Background: a grapple hangs from a yoke that leans sideways on a rotary actuator. The yoke's front wall joins the actuator's shaft to the yoke's floor, and also shuts the front of the wrist against wreckage.

Requirements, measured from the tilt axis:
- Shaft end: a flange of 150 mm diameter with six M12 threads on a 110 mm circle, and a central 50 mm recess for a plug that takes the shear.
- Yoke floor: upper face 105 mm below the axis, 250 mm wide.
- Side plates stand against the wall's edges, 125 mm to each side, from the floor up to 20 mm below the axis.
- Worst load: 52 kN in the wall's plane, in any direction, together with 2.3 kN m of twist from the actuator, whose other end carries as much.
- Knocks from timber and steel; rain and salt.
- Two a year.

The wall is a short cantilever standing on the floor. I make it as wide as the floor, 250 mm, from 15 mm S355. At its foot, 52 kN × 0.105 m plus 2.3 kN m is 7.8 kN m, and 15 × 250² ÷ 6 gives 156 cm³, so the stress is about 50 MPa.

Shear goes through a plug in a bored 50 mm hole: 52,000 ÷ (50 × 15) = 69 MPa of bearing. The bolts carry the twist by friction: 2.3 kN m ÷ 0.055 m = 42 kN, against 6 × 60 × 0.15 = 54 kN.

The blank is laser-cut and only the centre hole is bored, since only that one locates.

The edges stay straight to 9 mm below the axis, which gives the side plates a full-length weld. Above that they lean in to a flat top with rounded corners, 110 mm above the axis, so the wall covers the whole shaft flange.

CAD program (build123d, mm):

```python
"""The yoke's front wall, drawn flat: the tilt axis is z, through the origin, and y points up from the floor.

With front = False it is the narrower wall at the actuator's other end.
"""

import math
from build123d import *

CLEAR = {3: 3.4, 5: 5.5, 6: 6.6, 8: 9, 10: 11, 12: 13.5, 14: 15.5, 16: 17.5, 20: 22, 24: 26}
TILT_PCD = 110
TILT_BOLTS = 6
TILT_SPIGOT = 50
WRIST_T = 15
YOKE_FLOOR_Z = -105
YOKE_FLOOR_HALF = 125
YOKE_CHEEK = [(YOKE_FLOOR_HALF, YOKE_FLOOR_Z), (YOKE_FLOOR_HALF, 5, 100), (95, 110, 40)]  # half of the front one
REAR_CHEEK_R = 80


def polar(radius, angle):
    return Vector(radius * math.cos(math.radians(angle)), radius * math.sin(math.radians(angle)))


def heading(v):
    return math.degrees(math.atan2(v.Y, v.X))


def ring_of(count, circle, start=0):
    return [tuple(polar(circle / 2, start + 360 * k / count))[:2] for k in range(count)]


def rounded_path(points, radii, closed=False):
    """Lines through the points, with an arc of its radius at each corner."""
    points, marks, edges = [Vector(*p) for p in points], [], []
    for k, (p, r) in enumerate(zip(points, radii)):
        if not r or not closed and k in (0, len(points) - 1):
            marks.append([p])
            continue
        a, b = (points[k - 1] - p).normalized(), (points[(k + 1) % len(points)] - p).normalized()
        half = math.acos(a.dot(b)) / 2
        marks.append([p + a * (r / math.tan(half)), p + (a + b).normalized() * (r / math.sin(half) - r), p + b * (r / math.tan(half))])
    for k, mark in enumerate(marks):
        if len(mark) == 3:
            edges.append(Edge.make_three_point_arc(*mark))
        if closed or k < len(marks) - 1:
            edges.append(Edge.make_line(mark[-1], marks[(k + 1) % len(marks)][0]))
    return Wire(edges)


def face_up(edges):
    face = Face(Wire(edges))
    return face if face.normal_at().Z > 0 else -face


def outline(corners):
    """A face with corners (x, y), or (x, y, fillet radius)."""
    return face_up(rounded_path([c[:2] for c in corners], [c[2] if len(c) > 2 else 0 for c in corners], closed=True).edges())


def tangent(a, b):
    """The ends of the straight edge from circle a to circle b; a positive radius lies on its left."""
    span = Vector(b[0] - a[0], b[1] - a[1])
    right = polar(1, heading(span) - math.degrees(math.asin((b[2] - a[2]) / span.length)) - 90)
    return Vector(*a[:2]) + right * a[2], Vector(*b[:2]) + right * b[2]


def wrapped(circles, closed):
    """Edges that run round the circles anticlockwise; a negative radius makes a hollow."""
    count, edges = len(circles), []
    lines = [tangent(circles[k], circles[(k + 1) % count]) for k in range(count - (not closed))]
    for k, line in enumerate(lines):
        if circles[k][2] and (k or closed):
            start, before = lines[k - 1][1], lines[k - 1]
            edges.append(Edge.make_tangent_arc(start, before[1] - before[0], line[0]))
        edges.append(Edge.make_line(*line))
    return edges


def contour(circles):
    return face_up(wrapped(circles, closed=True))


def holes(d, points):
    """Round holes in the sketch that is being drawn."""
    with Locations(*points):
        Circle(d / 2, mode=Mode.SUBTRACT)


front = True

with BuildPart() as part:
    with BuildSketch():
        if front:
            add(outline(YOKE_CHEEK + [(-c[0], *c[1:]) for c in YOKE_CHEEK[::-1]]))
        else:
            add(contour([(-REAR_CHEEK_R, YOKE_FLOOR_Z, 0), (REAR_CHEEK_R, YOKE_FLOOR_Z, 0), (0, 0, REAR_CHEEK_R)]))
        holes(CLEAR[12], ring_of(TILT_BOLTS, TILT_PCD))
        holes(TILT_SPIGOT, [(0, 0)])
    extrude(amount=WRIST_T)

result = part.part
```
